We need the upright of a robot pedestal, 20 a year. It stands between a floor plate and a top plate and carries a 1,170 kg arm with 200 kg in its hand. An emergency stop puts an estimated 27 kN m of bending into it.

Datum: the robot's axis at the floor plate's top face, x forward, y left. The top plate's underside is at 558 mm and has a 300 mm cable hole on the axis. Eight ribs, 12 mm thick, brace the outside, two on each of four sides, 150 mm either side of its middle.

Inside, a bar at 145 mm height carries two cable clamps, at x = 0 and x = -150. It runs back from x = 12 to your rear wall at x = -188. A fitter must close both clamps by hand from the right. The hall is dry.

Four flat sides for the ribs and a rear wall at 188 mm point to square hollow section: 400 x 400 x 12 mm in S235, sawn to 558 mm. Its 376 mm inside clears the 300 mm cable hole all round.

The fitter's way in is a 160 mm round hole in the right wall, centred at 145 mm, level with the clamps. The ribs leave 288 mm between them there, so the hole misses both. A portal mill cuts it before welding.

The full section has a modulus of about 2.3 million mm³. With the hole taken out of one wall it is about 1.7 million, so 27 kN m gives 16 MPa. Even three times that at the rim is far below S235's yield. The size therefore comes from the cable room and the rib positions, not from strength.

CAD program (CadQuery, mm):

```python
"""Pedestal column."""

import cadquery as cq

PEDESTAL_H = 620
FRAME_DECK = 395
CRADLE_FOOT_T = 35
PEDESTAL_FOOT, PEDESTAL_TOP, PEDESTAL_COLUMN = (1100, 1100, 25), (800, 760, 37), (400, 400, 12)
TWIST_RUN, CLAMP_W, HAND_HOLE_D, CLAMP_RAIL = 850, 20, 160, (12, 20, 200)
UPPER_CLAMP_Z = FRAME_DECK + CRADLE_FOOT_T - CLAMP_RAIL[1] / 2
LOWER_CLAMP_Z = UPPER_CLAMP_Z - CLAMP_W - TWIST_RUN


def box_tube(section, length):
    """Hollow section (width, height, wall), from z = 0 up."""
    width, height, wall = section
    outer = cq.Workplane("XY").rect(width, height).extrude(length).edges("|Z").fillet(2 * wall)
    inner = cq.Workplane("XY").rect(width - 2 * wall, height - 2 * wall).extrude(length).edges("|Z").fillet(wall)
    return outer.cut(inner)


COLUMN_H = PEDESTAL_H - PEDESTAL_FOOT[2] - PEDESTAL_TOP[2]
HAND_HOLE = (
    cq.Workplane("XZ", origin=(0, -PEDESTAL_COLUMN[1] / 2, PEDESTAL_H - PEDESTAL_FOOT[2] + LOWER_CLAMP_Z))
    .circle(HAND_HOLE_D / 2)
    .extrude(-(PEDESTAL_COLUMN[2] + 0.5))
)

result = box_tube(PEDESTAL_COLUMN, COLUMN_H).cut(HAND_HOLE)
```
